This is the innermost beam of a three-stage telescopic boom for lifting glass.

It slides in a square tube of 70 mm bore, on pads that take up 4.6 mm on each side. At the front it is welded to a nose plate, and at the back to a solid block 60 mm long. The block's far end must stand 1,215 mm behind the nose plate. Both joints close the beam completely. The stroke is 600 mm, and with the boom in, the outer tube's mouth is about 97 mm behind the nose plate.

The worst bending, at that mouth, is 3.8 kN m. A pane swung aside adds a twist of up to 1.2 kN m, though not at the same time as the full bending. Keep bending below half of yield. Outdoors, 150 a year.

The pads leave 70 - 9.2 = 60.8 mm, so a standard 60 mm square tube fits. A closed section also suits the twist.

The wall follows from the bending. A 5 mm wall gives a modulus of about 16.8 cm3 and 226 MPa, which is over half of S355's yield. With 8 mm it is 22.7 cm3 and 167 MPa. The twist adds only 1.2 kN m / (2 x 52 x 52 x 8 mm3) = 28 MPa of shear.

The tube is sawn square to 1,215 - 60 = 1,155 mm, so the block can be welded on its end.

Welding closes both ends, so one 6 mm vent lets hot air out. It is in the underside, 60 mm from the block, where it drains and stays inside the outer tube over the whole stroke.

The model, in build123d:

```python
"""Inner tube. z runs along it to the rear, with the nose plate at z = -1175; +x is down."""

from math import acos, cos, radians, sin, tan
from build123d import *

INNER = (60, 60, 8, 12)
INNER_ENDS = (-1175, 40)
TAIL_BLOCK_L = 60  # square bar ends the inner tube, so that its tail pads take a swung pane's torque right out to the corners
LOW = (Align.CENTER, Align.CENTER, Align.MIN)
CUT = Mode.SUBTRACT


def rounded_path(points, closed):
    """Lines and arcs through corners (x, y) or (x, y, radius)."""
    spots, runs = [Vector(*p[:2]) for p in points], []
    for k, (p, here) in enumerate(zip(points, spots)):
        if len(p) < 3 or not p[2]:
            runs.append([here])
            continue
        a, b = (spots[k - 1] - here).normalized(), (spots[(k + 1) % len(spots)] - here).normalized()
        half = acos(a.dot(b)) / 2
        runs.append([here + a * (p[2] / tan(half)), here + (a + b).normalized() * (p[2] / sin(half) - p[2]), here + b * (p[2] / tan(half))])
    edges = []
    for k, run in enumerate(runs):
        if len(run) == 3:
            edges.append(Edge.make_three_point_arc(*run))
        following = runs[(k + 1) % len(runs)][0]
        if (closed or k + 1 < len(runs)) and (following - run[-1]).length > 1e-6:
            edges.append(Edge.make_line(run[-1], following))
    return Wire(edges)


def outline(points, plane=Plane.XY):
    """A face inside corners (x, y) or (x, y, radius), looking along the plane's normal."""
    turning = sum(a[0] * b[1] - a[1] * b[0] for a, b in zip(points, points[1:] + points[:1]))
    return plane.location * Face(rounded_path(points if turning > 0 else points[::-1], True))


def oblong(x0, x1, y0, y1, r=0):
    return [(x0, y0, r), (x1, y0, r), (x1, y1, r), (x0, y1, r)]


def centred(w, h, r=0):
    return oblong(-w / 2, w / 2, -h / 2, h / 2, r)


def plate(points, thick, at=0, plane=Plane.XY, mode=Mode.ADD):
    extrude(outline(points, plane.offset(at)), thick, mode=mode)


def rounds(d, points, z0, z1, plane=Plane.XY, mode=Mode.ADD):
    with Locations(*[plane.location * Pos(x, y, z0) for x, y in points]):
        Cylinder(d / 2, z1 - z0, align=LOW, mode=mode)


def holes(d, points=((0, 0),), z0=-1500, z1=1500, plane=Plane.XY):
    rounds(d, points, z0, z1, plane, CUT)


def corner_radius(section):
    return section[3] if len(section) > 3 else 2 * section[2]


def tube(section, z0, z1, start=0, end=0):
    """A hollow section along z; a mitre moves its end by tan(angle) * x."""
    (w, h, wall), r = section[:3], corner_radius(section)
    plate(centred(w, h, r), z1 - z0 + 2 * w, z0 - w)
    plate(centred(w - 2 * wall, h - 2 * wall, r - wall), z1 - z0 + 2 * w, z0 - w, mode=CUT)
    split(bisect_by=Plane((0, 0, z0), z_dir=(-sin(radians(start)), 0, cos(radians(start)))), keep=Keep.TOP)
    split(bisect_by=Plane((0, 0, z1), z_dir=(-sin(radians(end)), 0, cos(radians(end)))), keep=Keep.BOTTOM)


with BuildPart() as p:
    tube(INNER, INNER_ENDS[0], INNER_ENDS[1] - TAIL_BLOCK_L)
    holes(6, [(0, INNER_ENDS[1] - 2 * TAIL_BLOCK_L)], 0, plane=Plane.YZ)  # vent

result = p.part
```
